200,000 of these are needed a year, four for each weatherproof switch box. They pull the lid down on a 2 mm rubber gasket, and a strong arm must not be able to crush it. Distances run from the seat under the head.
- Lid: 22 mm from the seat to the rim, with a 4.6 mm hole through the seat. The recess above is 7.3 mm wide, and a cap leaves 5 mm of it free.
- Gasket: 1.5 mm thick when properly squeezed. Its 3.9 mm hole must hold the screw when the lid is off.
- Box: a brass insert, M3.5 x 0.6, 7 mm long and 4.8 mm across, sits 6.5 mm below the gasket's sealing line at the bottom of a 6 mm bore.
- Tools: flat or cross-head screwdriver.
- Weather: rain and sun, −25 to +40 °C.

The screw itself has to set the gasket's squeeze, because torque by hand varies too much. The distance from head seat to insert is 22 + 1.5 + 6.5 = 30 mm, so the shank is 30 mm long and its shoulder lands on the brass there. Further torque loads metal and no longer rubber. Length matters: 0.2 mm of error is 10% of a 2 mm gasket.

The shank is 4.3 mm across. That is wider than the 3.5 mm thread, which makes the shoulder, and wider than the gasket's 3.9 mm hole, which therefore grips it.

Below the shoulder, a 0.9 mm relief of 2.8 mm diameter lets the thread run out, so the shoulder can sit flat. The thread ends 6.5 mm below the shoulder, inside the 7 mm insert.

The 6.6 x 2.6 mm head has a cross recess 1.8 mm deep and a through slot 0.9 mm deep. The screw is cold headed in stainless steel, with rolled thread and relief, then passivated against rust.

The model, in CadQuery:

```python
"""Lid screw."""

import cadquery as cq

LEDGE_Z = 60
BEAD_H = 0.5
INSERT_Z = 54
LID_H = 31
LID_SCREW_D = 3.5
LID_THREAD_L = 6.5
SINK_H = 9
HEAD_D, HEAD_H, HEAD_R, RECESS_L, RECESS_H = 6.6, 2.6, 1.2, 3.6, 1.8
SHANK_D, RELIEF_D, RELIEF_L, GASKET_SQUEEZE = 4.3, 2.8, 0.9, 0.25
GASKET_T = 2
DRIVE_W = 1
SHANK_L = LID_H - SINK_H + GASKET_T * (1 - GASKET_SQUEEZE) + LEDGE_Z + BEAD_H - INSERT_Z


screw = (
    cq.Workplane("XY")
    .circle(HEAD_D / 2)
    .extrude(HEAD_H)
    .faces(">Z")
    .edges()
    .fillet(HEAD_R)
    # its shoulder comes up hard on the insert and so stops the gasket's squeeze
    .faces("<Z")
    .workplane()
    .circle(SHANK_D / 2)
    .extrude(SHANK_L)
    .faces("<Z")
    .workplane()
    .circle(RELIEF_D / 2)
    .extrude(RELIEF_L)
    .faces("<Z")
    .workplane()
    .circle(LID_SCREW_D / 2)
    .extrude(LID_THREAD_L - RELIEF_L)
)

# slot and cross recess, with straight flanks
screw = (
    screw.faces(">Z")
    .workplane()
    .rect(RECESS_L, DRIVE_W)
    .cutBlind(-RECESS_H)
    .faces(">Z")
    .workplane()
    .rect(DRIVE_W, RECESS_L)
    .cutBlind(-RECESS_H)
    .faces(">Z")
    .workplane()
    .rect(2 * HEAD_D, DRIVE_W)
    .cutBlind(-RECESS_H / 2)
)

result = screw
```
